Each of the six forearm and wrist drives in a humanoid robot needs a shaft that carries the motor's magnet ring and turns a strain wave generator, at up to 7,700 rpm and 0.32 N m; 300 are needed a year. Measured rearward from the front of the motor housing, the generator (10 mm bore with a flat 4.5 mm from the axis) lies from -5 to 0 mm, two 10 x 15 x 4 mm ball bearings from 2.5 to 6.5 and from 17.2 to 21.2, the magnet ring (18 mm bore) from 9.7 to 16.7, and an encoder hub (10 mm bore) from 21.2 to 23.6. The bearings' inner rings are 11.6 mm across, and a 6 mm cable tube, turning slowly with the drive's output, runs along the axis through everything.

The torque is tiny and the speed high, so low inertia counts for more than strength. Aluminium 7075 has about a third of steel's density and is turned easily; only the flat is milled.

A 6.5 mm bore clears the cable tube by 0.25 mm all round. The journals are 10.01 mm, a light press in the bearings. Shoulders of 11.2 mm touch the inner rings only.

The magnet ring slides on from the rear over a 17.96 mm seat and stops at a 20 mm flange, 1.5 mm thick. Glue holds it: 0.32 N m at 9 mm radius is 36 N, spread over π x 18 x 7 = 396 mm², or 0.09 MPa.

The flat lies 4.5 mm from the axis and runs only under the generator, so the bearing journals stay round. It leaves 1.25 mm of wall over the bore. Chamfers of 0.3 mm lead the bearings on from both ends.

CAD program (FreeCAD, mm):

```python
"""Wrist drive rotor shaft."""

import FreeCAD as App
import Part
from FreeCAD import Vector

LEAD_IN = 0.3  # chamfer on seats and spigots
SLIP = 0.04
LIGHT_PRESS = 0.01
WAVE_WASHER = 0.5
ROTOR_RING = (0.3, 0.9, 2.2)

# Frameless motor with the rear half of its drive. Depths count from the front of the motor housing.
stack = 7
rotor_bore = 18  # rotor's bore
winding = 2.5  # end winding on each side
wall = 6.5  # housing's front wall
bearing = (10, 15, 4)  # bore, outside, width
tube = (6, 0.5)  # cable tube: outside, wall
stack_front = wall + winding + 0.7
stack_back = stack_front + stack
rear = stack_back + 1 - WAVE_WASHER  # front of the rear bearing
floor = stack_back + bearing[2] + 2 + max(winding - 4, 0)  # back of the end shield's web

width = 5  # circular spline, as wide as the drive
SHAFT_FLAT = 0.45  # the flat on a rotor shaft, as a share of the diameter from its axis


def turned(*corners):
    """Revolves a section of (diameter, z) or (diameter, z, chamfer) about z."""
    spots = [Vector(c[0] / 2, 0, c[1]) for c in corners]
    points = []
    for k, (corner, spot) in enumerate(zip(corners, spots)):
        if len(corner) > 2:
            for other in (spots[k - 1], spots[(k + 1) % len(spots)]):
                points.append(spot + (other - spot).normalize() * corner[2])
        else:
            points.append(spot)
    face = Part.Face(Part.makePolygon(points + points[:1]))
    return face.revolve(Vector(0, 0, 0), Vector(0, 0, 1), 360)


journal = bearing[0] + LIGHT_PRESS
bore, end, shoulder = tube[0] + 0.5, floor + ROTOR_RING[1], journal + 1.2

part = turned((bore, -width), (journal, -width, LEAD_IN), (journal, wall), (shoulder, wall), (shoulder, stack_front - 1.5),
              (rotor_bore + 2, stack_front - 1.5), (rotor_bore + 2, stack_front), (rotor_bore - SLIP, stack_front),
              (rotor_bore - SLIP, stack_back, LEAD_IN), (shoulder, stack_back), (shoulder, rear), (journal, rear),
              (journal, end, LEAD_IN), (bore, end))

flat = SHAFT_FLAT * bearing[0]
part = part.cut(Part.makeBox(journal - flat, 2 * journal, width, Vector(flat, -journal, -width)))

result = part
Part.show(result)
```
